The user turns a table-top meat grinder through this arm. Zero is the shoulder on the auger's tail; distances run outward along the axis.

- Tail: 14.85 mm round with two flats 11.45 mm apart, 18 mm long, 0.5 mm fillets at the shoulders. The crank lifts off for washing.
- Retaining screw: M6 into the tail's end, with a 19 mm collar that must clamp the crank, not the tail.
- Grip pin: parallel to the axis, with a 7.5 mm knurled tail 12.5 mm long, pressed in and spun into a 9 mm, 90° countersink. The grip's middle is 33 mm outside the crank's face.
- Steady torque is 6.5 N m, at no more than 60 N on the grip; a jam brings 150 N.
- The grinder's body ends 11.5 mm inward of zero.
- It gets dropped in sinks. 50,000 a year.

Sixty newtons need at least 108 mm of radius; 133 mm brings steady work down to 49 N. Because the arm is leant on and dropped, it is ductile iron, which bends before it breaks. It is sand cast with the parting along the arm, then faced, drilled, broached and tinned.

The hub is 27 mm across and 19 mm long, 1 mm more than the tail, so the screw's collar pulls it against the shoulders. Its flats are 11.5 mm apart, giving under 1° of play, and a 0.5 mm chamfer clears the tail's fillets.

The arm is oval and tapers outward, to 11.5 × 6 mm near the grip. There the offset push of 150 N × 42 mm twists it with about 6.3 N m, some 77 MPa of shear. The outer boss starts 3.5 mm out from the hub's inner face and is 12.5 mm long, the full length of the pin's tail.

The model, in build123d:

```python
"""Crank."""

from build123d import *

CRANK_R = 133
HUB_D = 27
HUB_L = 19
END_D, END_Z, END_L = 16.5, 3.5, 12.5
BOSS_TAPER, BOSS_EDGE, ARM_BLEND = 0.9, 1.5, 4  # the bosses are barrel-shaped, with round edges
ARM = [(7, 10.5, 15, 21), (13, 12, 12, 18.5), (21, 13, 9, 16), (46, 13, 8.5, 14.5), (82, 10, 7, 13), (110, 7.6, 6, 11.5), (122, 8, 7.2, 12), (131, 9.6, 11, 14.5)]  # radius, height, thickness, width
CRANK_BOSSES = [(0, HUB_D, 0, HUB_L), (CRANK_R, END_D, END_Z, END_L)]  # radius, diameter, height, length
HUB_BORE, HUB_FLATS, HUB_CHAMFER = 15, 11.5, 0.5
RIVET_HOLE, RIVET_HEAD_D = 7.45, 9  # tight on the pin's knurl


def crank_outside():
    with BuildPart() as part:
        for x, z, thick, wide in ARM:
            with BuildSketch(Plane.YZ.offset(x)), Locations((0, z)):
                Ellipse(wide / 2, thick / 2)
        loft()
        for x, d, z, length in CRANK_BOSSES:
            with BuildSketch(Plane.XZ) as boss:
                with BuildLine():
                    r = d / 2 if x else -d / 2  # on the side away from the arm
                    side = ThreePointArc((x + BOSS_TAPER * r, z), (x + r, z + length / 2), (x + BOSS_TAPER * r, z + length))
                    Polyline(side @ 1, (x, z + length), (x, z), side @ 0)
                make_face()
                fillet([v for v in boss.vertices() if abs(v.X - x) > 1], BOSS_EDGE)
            revolve(axis=Axis((x, 0, 0), (0, 0, 1)))
            fillet(part.edges(Select.NEW), ARM_BLEND)
    return part.part


def hub_hole():
    with BuildSketch() as hole:
        Circle(HUB_BORE / 2)
        Rectangle(HUB_FLATS, 2 * HUB_BORE, mode=Mode.INTERSECT)
    return hole.sketch


with BuildPart() as part:
    add(crank_outside())
    extrude(hub_hole(), amount=HUB_L, mode=Mode.SUBTRACT)
    chamfer(part.faces().sort_by(Axis.Z)[0].inner_wires()[0].edges(), HUB_CHAMFER)
    with Locations(Plane((CRANK_R, 0, END_Z), z_dir=(0, 0, -1))):
        CounterSinkHole(RIVET_HOLE / 2, RIVET_HEAD_D / 2, END_L, 90)

result = part.part
```
